- The fixed pin on which a belt-tightening roller turns, behind the side cover of a pool robot.
- Cover wall: 2.5 mm thick, with an upright slot 5.8 × 23.5 mm. The stud must clamp anywhere along 12 mm of it, set with a screwdriver from outside.
- Roller: 12 mm bore, 12 mm wide, running just inside the wall. It must not come off inward.
- The hull's side is 27 mm inside the wall.
- The belt pushes the roller with up to 60 N, mostly along the slot.
- Wet, with slow rotation.
- 100,000 a year, two in each machine.

The stud must not spin while its screw is tightened, since nobody can hold it from inside. So its end is a tongue 5.6 mm wide that rides in the 5.8 mm slot. The tongue is 2.1 mm long in a 2.5 mm wall. It stops short of the outside, so a washer bears on the wall and the screw draws the stud's shoulder tight against it.

Friction at those two faces resists the belt. At a coefficient of 0.2, 60 N needs 150 N of clamping. But the belt runs 7 mm inside the wall, so it also tilts the stud, by 420 N mm. The shoulder's two faces beside the slot have an area of 40 mm² and a section modulus of 43 mm³, so they stay wholly closed only from 420 × 40 / 43 = 390 N. That sets the clamping, and is still modest for a 3.5 mm screw in a 2.8 mm pilot 13.7 mm deep.

The shank is 11.5 mm at its tip and slightly thicker at the head, inside the roller's 12 mm bore. A 15 mm head keeps the roller on, with 0.3 mm of play at each side. It is moulded along its axis in ASA, like the wall that it clamps to.

The part in FreeCAD (millimetres):

```python
"""Tensioner stud. Its tongue rides in the belt cover's slot, and a screw from outside draws its shoulder against the cover.

z is the distance from the robot's middle plane: the cover wall's inner face lies at 140.2. The slot runs along y.
"""

import math
import FreeCAD as App
import Part
from FreeCAD import Vector

SIDES = (1, -1)  # left, right
WALL = 2.5
DRAFT = math.tan(math.radians(1))
PILOT = 2.8
PULLEY_W = 11
OUTER_FLANGE = 1
INNER_PULLEY = 116
OUTER_PULLEY = INNER_PULLEY + PULLEY_W
PULLEY_END = OUTER_PULLEY + PULLEY_W + OUTER_FLANGE
TENSIONER_W = 12
STUD_D = 11.5
TONGUE = 5.6
BELT_COVER_X = PULLEY_END + 1.2  # its inner face


def post(d, tip, root, draft=DRAFT):
    """A round boss: d across at its tip, and wider by its draft toward its root, which lies below."""
    return Part.makeCone(d / 2 + draft * (tip - root), d / 2, tip - root, Vector(0, 0, root))


def pin(d, start, end):
    return Part.makeCylinder(d / 2, end - start, Vector(0, 0, start))


def pilot(d, mouth, floor):
    """A cored hole with a lead-in at its mouth. A screw's pilot tapers by half a degree."""
    lead, taper = 0.4, (mouth - floor) * DRAFT * 0.28
    hole = Part.makeCone(d / 2 - taper, d / 2 + taper, mouth - lead - floor, Vector(0, 0, floor))
    lead_in = Part.makeCone(d / 2 + taper, d / 2 + 0.4, lead, Vector(0, 0, mouth - lead))
    return hole.fuse(lead_in)


def block(x0, x1, y0, y1, z0, z1):
    return Part.makeBox(abs(x1 - x0), abs(y1 - y0), abs(z1 - z0), Vector(min(x0, x1), min(y0, y1), min(z0, z1)))


TENSIONER_X = BELT_COVER_X - TENSIONER_W - 0.3  # the roller's inner face

head, tip = TENSIONER_X - 0.3, BELT_COVER_X + WALL - 0.4
stud = pin(STUD_D + 3.5, head - 1.5, head).fuse(post(STUD_D, tip, head, draft=DRAFT * 0.6))
for s in SIDES:
    stud = stud.cut(block(s * TONGUE / 2, s * STUD_D, -STUD_D, STUD_D, BELT_COVER_X, tip + 1))
stud = stud.cut(pilot(PILOT, tip, head + 1))

result = stud.removeSplitter()
Part.show(result)
```
